- A soft layer between each motor of a small quadcopter and the metal arm beneath it.
- Motor foot: 14.4 mm diameter, flat, with four M2 threads 2 mm deep on a 9 mm circle.
- Arm end: 15.6 mm across, flat, with matching holes.
- On the axis, the motor's shaft sticks out 1.6 mm below the foot and carries a turning clip of 2.9 mm diameter.
- M2 x 7 screws come from below, through 4 mm of other parts before they reach this one. Their tips must stay below the winding, 3.2 mm above the motor's foot.
- The motor pulls up with 3 N.
- Quantity: 1,200 a year.

A flat soft layer is simplest as a disc cut from rubber sheet, with no tool to pay off.

The screws choose the thickness. They have 7 - 4 = 3 mm left for pad and thread, so 1 mm of rubber lets them fill the motor's 2 mm threads exactly. Their tips then stop 1.2 mm short of the winding, which leaves room for the rubber to squeeze as the screws are tightened.

The disc is 15 mm across: 0.3 mm beyond the motor's foot all round, so metal doesn't meet metal at the rim, and still within the arm end. Four 2.2 mm holes pass the screws. The 4.2 mm centre hole leaves 0.65 mm round the turning clip. Both faces are alike, so the pad can't be fitted upside down.

The model, in CadQuery:

```python
"""Motor pad."""

import cadquery as cq

M2_CLEAR = 2.2
MOTOR_PCD, MOTOR_CLEAR = 9, 4.2                          # 11xx motor face: 4 x M2 on a 9 mm circle
PAD_D, PAD_T = 15, 1

result = (
    cq.Workplane("XY")
    .circle(PAD_D / 2)
    .circle(MOTOR_CLEAR / 2)
    .extrude(PAD_T)
    .cut(
        cq.Workplane("XY")
        .polarArray(MOTOR_PCD / 2, 45, 360, 4)
        .circle(M2_CLEAR / 2)
        .extrude(PAD_T)
    )
)
```
